We need a removable follower that makes a sliding rod turn. It screws into the wall of a 20 mm air cylinder and reaches into a groove in the rod.

Distances are from the rod's axis:
- Outer seat for the head: 18.7 mm, on a flat 9.5 mm across.
- Below it, a 6.2 mm gland, 1.8 mm deep, for a 4.5 x 1 O-ring against 10 bar.
- M6 x 0.75 thread in aluminium, from 16.9 mm to the bore at 10 mm.
- Rod surface: 8 mm. The groove is 4 mm wide on its straight run and 4.08 mm on its helix, with its floor at 3.8 mm and straight flanks from 5.3 mm upward. Contact should centre on 6.5 mm.

The groove is greased and hardened to 60 HRC. In use the load is light, but a knock on the clamp's arm can push 1,970 N sideways at the contact. It must go in without shims and come out with a spanner. Quantity: 1,200 a year.

The knock decides the material. At the pin's 3.75 mm neck, 2 mm from the contact, 1,970 N gives about 760 MPa in bending. I use 16MnCr5, turned from 8 mm hexagon bar, with the pin carburised, the whole screw quenched and the pin ground.

The pin is 3.95 mm across, which leaves 0.05 mm in the groove's straight run and 0.13 mm on its helix. Its side is barrelled to a 10 mm radius over 2.8 mm, so it bears on the flank and not on the groove's rim when it tilts. The tip stops 1.3 mm above the floor, so small differences in depth need no shim.

The thread ends in a cone 0.5 mm clear of the rod, which keeps the slender pin short. Under the head a 4.6 mm neck with rounded corners holds the O-ring. The head then seats metal to metal and helps the aluminium thread against side load. Blackening finishes it.

CAD program (build123d, mm):

```python
"""Guide screw. Z = 0 is the underside of its head, 18.7 mm from the rod's axis; the pin points toward -Z."""

import math
from build123d import *

EDGE = 0.3  # broken edges
M6 = 6
PORT_FACE = 19
SPOT_DEPTH = 0.3
CAM_W = 4
CAM_R = 6.5  # where the follower bears: half way up flanks that run from 5.3 to 7.6
GUIDE_AF, GUIDE_HEAD_H = 8, 4.5
GUIDE_CORNERS = GUIDE_AF / math.cos(math.radians(30))
GUIDE_CROWN_D, GUIDE_CROWN_H = 7.7, 0.55
GUIDE_SEAT = PORT_FACE - SPOT_DEPTH  # from the axis to the underside of the head
GUIDE_THREAD_L = 10.2
GUIDE_NECK_D, GUIDE_NECK_R = 4.6, 0.5
GLAND_L = 1.8
PIN_D, PIN_BARREL_R, PIN_BARREL_L = CAM_W - 0.05, 10, 2.8
PIN_AT = GUIDE_SEAT - CAM_R
PIN_END_D = PIN_D - 2 * (PIN_BARREL_R - math.sqrt(PIN_BARREL_R**2 - PIN_BARREL_L**2 / 4))
GUIDE_CONE_L = (M6 - PIN_END_D) / 2


def half_section(*points):
    """The sketch of a turned piece, from (diameter, z) corners."""
    with BuildSketch(Plane.XZ) as sketch:
        with BuildLine():
            Polyline([(d / 2, z) for d, z in points], close=True)
        make_face()
    return sketch.sketch


def ring_section(inner, outer, z, width):
    """The sketch of a plain ring or groove."""
    return half_section((inner, z), (outer, z), (outer, z + width), (inner, z + width))


def rims(part, d, *heights):
    """The circular edges of one diameter about Z at these heights."""
    circles = part.edges().filter_by(GeomType.CIRCLE)
    return [e for e in circles if abs(2 * e.radius - d) < 1e-4 and any((e.arc_center - Vector(0, 0, z)).length < 1e-4 for z in heights)]


with BuildPart() as screw:
    with BuildSketch():
        RegularPolygon(GUIDE_AF / 2, 6, major_radius=False)
    extrude(amount=GUIDE_HEAD_H)
    crown = half_section((GUIDE_CROWN_D, GUIDE_HEAD_H), (GUIDE_CORNERS + EDGE, GUIDE_HEAD_H - GUIDE_CROWN_H), (GUIDE_CORNERS + EDGE, GUIDE_HEAD_H))
    revolve(crown, Axis.Z, mode=Mode.SUBTRACT)
    revolve(ring_section(0, M6, 0, -GUIDE_THREAD_L), Axis.Z)
    revolve(ring_section(GUIDE_NECK_D, M6, 0, -GLAND_L), Axis.Z, mode=Mode.SUBTRACT)
    fillet(rims(screw, GUIDE_NECK_D, 0, -GLAND_L), GUIDE_NECK_R)
    chamfer(rims(screw, M6, -GUIDE_THREAD_L), GUIDE_CONE_L)
    tip = -PIN_AT - PIN_BARREL_L / 2
    with BuildSketch(Plane.XZ):
        with BuildLine():
            barrel = ThreePointArc((PIN_END_D / 2, tip + PIN_BARREL_L), (PIN_D / 2, -PIN_AT), (PIN_END_D / 2, tip))
            Polyline(barrel @ 1, (0, tip), (0, -GUIDE_THREAD_L), (PIN_END_D / 2, -GUIDE_THREAD_L), barrel @ 0)
        make_face()
    revolve(axis=Axis.Z)
    chamfer(rims(screw, PIN_END_D, tip), EDGE)

result = screw.part
```
